Design the cooler for a 5 W controller on a server card. Take the chip's centre as x = y = 0, x pointing away from the card's bracket, and z = 0 at the cooler's underside.

- A 22 mm square thermal pad touches it at the centre.
- Two push pins with 3 mm shanks pass through at (−11.25, −18.8) and (11.25, 18.8). Their heads are 5.4 mm across, with undersides at z = 6.5. Under each head a 4.6 mm spring must be 4.5 mm long to give its 11 N.
- Room: x from −18 to 83, y from −27 to 24, z up to 11.9.

Air comes at 55 °C and 1 m/s toward −x. The cooler may run 35 K above it. Keep it under 30 g, as only the springs hold it in shipping. We build 200,000 a year.

Aluminium 6063 is light, conducts well and extrudes with fins, so one die gives the whole section. The base is 2 mm thick, which leaves the springs their 4.5 mm. Twelve fins, 0.8 mm thick and 9 mm high, stand at 4.15 mm pitch, for an overall size of 51.6 × 46.45 × 11 mm.

Five 3 mm cross cuts divide the fins into rows 6.1 mm long. Each row starts a fresh air layer, worth about 49 W/m²K at 1 m/s against 17 for uncut fins. With about 7,500 mm² of fin sides, 5 W gives 5/(49 × 0.0075) = 14 K. Even twice that is inside 35 K.

Two fins are milled away round each pin so that head and spring pass. The holes are 3.2 mm. Eight edge notches, in line with the cuts, open the base to air; they stop short of the pad and are left out beside the pins. The volume is 7.3 cm³, or 20 g.

The model, in FreeCAD:

```python
"""Heat sink."""

import FreeCAD as App
import Part
from FreeCAD import Vector

HOLE_D = 3.2
SINK_X, SINK_Y, BASE_T = -15.8, -1.2, 2
FINS, FIN_PITCH, FIN_T, FIN_H, ROOT_R = 12, 4.15, 0.8, 9, 0.4
ROWS, ROW_PITCH, CUT_W, NOTCH_DEPTH = 6, 9.1, 3, 9.8
SINK_L, SINK_W = ROWS * ROW_PITCH - CUT_W, (FINS - 1) * FIN_PITCH + FIN_T
FIN_Y = [SINK_Y + (i - (FINS - 1) / 2) * FIN_PITCH for i in range(FINS)]
CUT_X = [SINK_X + i * ROW_PITCH - CUT_W / 2 for i in range(1, ROWS)]
PUSH_PINS = [(-11.25, -18.8), (11.25, 18.8)]
SEATS = [(x, (FIN_Y[i] + FIN_Y[i + 1]) / 2) for (x, _), i in zip(PUSH_PINS, (1, 10))]
NOTCHES = {-1: CUT_X[1:], 1: CUT_X[:2] + CUT_X[3:]}

base = Part.makeBox(SINK_L, SINK_W, BASE_T, Vector(SINK_X, SINK_Y - SINK_W / 2, 0))
fins = [
    Part.makeBox(SINK_L, FIN_T, FIN_H, Vector(SINK_X, y - FIN_T / 2, BASE_T))
    for y in FIN_Y
]
sink = base.multiFuse(fins).removeSplitter()
roots = [
    e for e in sink.Edges
    if abs(e.CenterOfMass.z - BASE_T) < 1e-6 and e.Length > FIN_PITCH
]
sink = sink.makeFillet(ROOT_R, roots)

cross_cuts = [
    Part.makeBox(CUT_W, SINK_W, FIN_H, Vector(x - CUT_W / 2, SINK_Y - SINK_W / 2, BASE_T))
    for x in CUT_X
]
seats = [
    Part.makeBox(ROW_PITCH, 2 * FIN_PITCH, FIN_H, Vector(x - ROW_PITCH / 2, y - FIN_PITCH, BASE_T))
    for x, y in SEATS
]
notches = [
    Part.makeBox(
        CUT_W, 2 * NOTCH_DEPTH, BASE_T,
        Vector(x - CUT_W / 2, SINK_Y + side * SINK_W / 2 - NOTCH_DEPTH, 0),
    )
    for side in NOTCHES for x in NOTCHES[side]
]
holes = [Part.makeCylinder(HOLE_D / 2, BASE_T, Vector(x, y, 0)) for x, y in PUSH_PINS]

result = sink.cut(cross_cuts).cut(seats).cut(notches).cut(holes).removeSplitter()
Part.show(result)
```
